- What it is: a bent robot arm with a claw, for a toy that children of three bolt together. One shape must serve left and right.
- Datum: the shoulder axis, and the middle of the journal along it.
- Journal: 14 across, 11.4 long, between a 16 mm shoulder and the 18.5 mm collar of a bolt. The arm must turn freely with the bolt tight.
- Two sprung nibs, opposite each other and 3.8 inward of the middle, reach 7.54 from the axis with a radius of 1.2. The arm should rest every 18 degrees; the springs hold at least 0.03 N m.
- The head's oval band, 89.4 x 60.6, lies 13.9 to 22.3 above the axis, 3.2 from the middle plane. A gear's teeth come within 8.8.
- The antennae, 62 above the axis, must stay the highest point.
- It will be pulled with 70 N, and dropped.
- 120,000 a year.

For one shape to fit both sides, the arm is symmetric about its middle plane. That is also the mould's parting, so it lies flat and needs no slides. I choose ABS as a tough plastic for the drops.

The hub is 11 mm wide on an 11.4 mm journal, so the bolt can't squeeze it. Its 14.3 mm bore has 20 flutes, 0.35 mm deep, for a rest every 18 degrees. At 25.5 mm across, the hub passes under the head's band with about 1 mm to spare. It is cored from both sides down to a 2 mm web, to avoid a thick lump.

The band also limits the upper link: 5.2 mm thick, it clears by 0.6 mm. The cuff is 12.4 mm across the plane and clears the gear by 2.6 mm. The claw reaches about 52 mm, below the antennae at any angle. Even with the arm's 6 g all at that tip, it needs only 0.003 N m to hold, a tenth of what the springs give.

The part in build123d (millimetres):

```python
"""Arm. Z is the shoulder axis, from the middle of the journal; with the arm hanging straight, Y is up and X forward."""

from math import hypot, radians, tan
from build123d import *

wall = 2
skin = 1.5
draft = 1  # degrees
fine_draft = 0.7  # degrees, in the bore
lead_in = 0.4
journal_d = 14
running_play = 0.3
hub_bore_d = journal_d + running_play
flutes, flute_depth, flute_round = 20, 0.35, 0.4
nib_radius = 1.2
nib_circle = hub_bore_d / 2 + flute_depth - nib_radius
hub_d, hub_width = 25.5, 11
hub_sleeve_d = 17.6
upper_length, upper_width, upper_thickness = 26, 11.2, 5.2
middle_length, middle_width, middle_thickness = 20, 9.6, 4.4
panel_border, panel_depth = 1.5, 0.9
wrist_angle, fore_length, fore_width, fore_thickness = 45, 16.8, 9.4, 3.2
rivet_d, rivet_width, rivet_tip_d, rivet_tip, rivet_hole_d = 6, 8.6, 4.6, 0.7, 2.4
cuff_size, cuff_discs, cuff_pitch, cuff_disc, cuff_web = (17.2, 12.4), 3, 3.7, 1.8, 1.8
claw_outline = [(-1, 6), (11, 12.7), (21.6, 6.5), (21.6, 1.5)]  # along the hand from the cuff, and to each side
claw_hole_d, claw_hole_at, claw_thickness = 14, 11.2, 3.8
right_arm_angle = -29  # forward from hanging straight


def slope(angle):
    return tan(radians(angle))


def turned(points, rounds=()):
    """A body of revolution about Z through points (radius, z); rounds: (number of the point, radius of its fillet)."""
    with BuildPart() as body:
        with BuildSketch(Plane.XZ) as profile:
            Polygon(*points, align=None)
            for corner, radius in rounds:
                fillet(profile.vertices().sort_by_distance((*points[corner], 0))[0], radius)
        revolve(axis=Axis.Z)
    return body.part


def fluted_bore(z0, z1):
    """The bore that turns on the journal, with the flutes for its nibs; it widens toward z1."""
    with BuildPart() as hole:
        for z in (z0, z1):
            more = abs(z - z0) * slope(fine_draft)
            with BuildSketch(Plane.XY.offset(z)) as outline:
                Circle(hub_bore_d / 2 + more)
                with PolarLocations(nib_circle, flutes):
                    Circle(nib_radius + more)
                fillet([v for v in outline.vertices() if hypot(v.X, v.Y) < hub_bore_d / 2 + more + 1e-3], flute_round - more)
        loft(ruled=True)
    return hole.part


elbow = Pos(0, -upper_length)
wrist = elbow * Pos(middle_length, 0)
hand = wrist * Rot(0, 0, wrist_angle) * Pos(fore_length, 0)


def arm_plate(outline, thickness):
    with BuildPart() as plate:
        extrude(outline, amount=thickness / 2, both=True)
        fillet(plate.edges().group_by(Axis.Z)[0] + plate.edges().group_by(Axis.Z)[-1], 0.45)
    return plate.part


side, rim, sleeve, bore = hub_width / 2, hub_d / 2, hub_sleeve_d / 2, hub_bore_d / 2
lean = side * slope(draft)
with BuildSketch() as upper:
    SlotCenterPoint((0, -upper_length / 2), (0, -upper_length), upper_width)
with BuildSketch() as middle:
    SlotCenterPoint((middle_length / 2, -upper_length), (middle_length, -upper_length), middle_width)
with BuildSketch() as fore:
    with Locations(hand * Pos((1 - 2 * cuff_pitch - cuff_disc - fore_length) / 2, 0)):
        Rectangle(fore_length - 2 * cuff_pitch - cuff_disc + 1, fore_width)
with BuildSketch() as claw:
    with Locations(hand):
        jaw = [*claw_outline, (claw_hole_at, claw_outline[-1][1])]
        Polygon(*[(x, -y) for x, y in jaw], *reversed(jaw), align=None)
    with Locations(hand * Pos(claw_hole_at, 0)):
        Circle(claw_hole_d / 2, mode=Mode.SUBTRACT)
    fillet(claw.vertices(), 0.6)
with BuildPart() as cuff:  # three oval discs on a web
    face, edge = cuff_disc / 2, cuff_disc / 2 - cuff_size[0] / 2 * slope(draft)
    add(turned([(0, -face), (cuff_size[0] / 2, -edge), (cuff_size[0] / 2, edge), (0, face)], [(1, 0.5), (2, 0.5)]))
    scale(by=(cuff_size[1] / cuff_size[0], 1, 1))
    add([Pos(0, 0, -k * cuff_pitch) * cuff.part for k in range(1, cuff_discs)])
    with BuildSketch(Plane.XZ.shift_origin((0, 0, -cuff_pitch))):
        Rectangle(cuff_web + cuff_pitch - cuff_disc, 2 * cuff_pitch)
        with GridLocations(cuff_web + cuff_pitch - cuff_disc + 0.5, cuff_pitch, 2, 2):
            Circle((cuff_pitch - cuff_disc + 0.5) / 2, mode=Mode.SUBTRACT)
    extrude(amount=cuff_size[0] / 2 - 0.6, both=True)
with BuildPart() as arm:
    add(arm_plate(upper.sketch, upper_thickness))
    # Hub, cored from both sides
    Cylinder(rim - skin / 2, hub_width, mode=Mode.SUBTRACT)
    half = [(0, side - 2 * lead_in), (bore - lead_in, side - 2 * lead_in), (bore + lead_in + 0.05, side), (sleeve, side), (sleeve + lean, wall / 2), (rim - skin - lean, wall / 2), (rim - skin, side), (rim - lean, side)]
    add(turned([*half, (rim, 0), *[(r, -z) for r, z in reversed(half)]], [(7, 0.8), (9, 0.8)]))
    add([Rot(0, 0, -right_arm_angle) * fluted_bore(0, way * hub_width) for way in (1, -1)], mode=Mode.SUBTRACT)
    add(arm_plate(middle.sketch, middle_thickness))
    add(arm_plate(fore.sketch, fore_thickness))
    add(hand * Pos(-cuff_disc / 2, 0) * Rot(0, 90, 0) * cuff.part)
    add(arm_plate(claw.sketch, claw_thickness))
    for way in (1, -1):
        # Sunk panels in both links
        with BuildSketch(Plane.XY.offset(way * middle_thickness / 2)):
            SlotCenterPoint((middle_length / 2, -upper_length), (middle_length, -upper_length), middle_width - 2 * panel_border)
            with Locations(elbow):
                Circle(upper_width / 2 + 0.4, mode=Mode.SUBTRACT)
        extrude(amount=-way * panel_depth / 2, mode=Mode.SUBTRACT)
        with BuildSketch(Plane.XY.offset(way * upper_thickness / 2)):
            SlotCenterPoint((0, -upper_length / 2), (0, -upper_length), upper_width - 2 * panel_border)
            Circle(rim + panel_border, mode=Mode.SUBTRACT)
        extrude(amount=-way * panel_depth, mode=Mode.SUBTRACT)
    # Mock rivets at elbow and wrist
    tip = rivet_width / 2
    half = [(0, wall / 2), (rivet_hole_d / 2 - 0.1, wall / 2), (rivet_hole_d / 2, tip), (rivet_tip_d / 2, tip), (rivet_tip_d / 2, tip - rivet_tip), (rivet_d / 2 - 0.1, tip - rivet_tip)]
    with Locations(elbow, wrist):
        Cylinder(rivet_d / 2 - 0.5, rivet_width, mode=Mode.SUBTRACT)
        add(turned([*half, (rivet_d / 2, 0), *[(r, -z) for r, z in reversed(half)]], [(3, 0.3), (5, 0.3), (7, 0.3), (9, 0.3)]))

result = arm.part
```
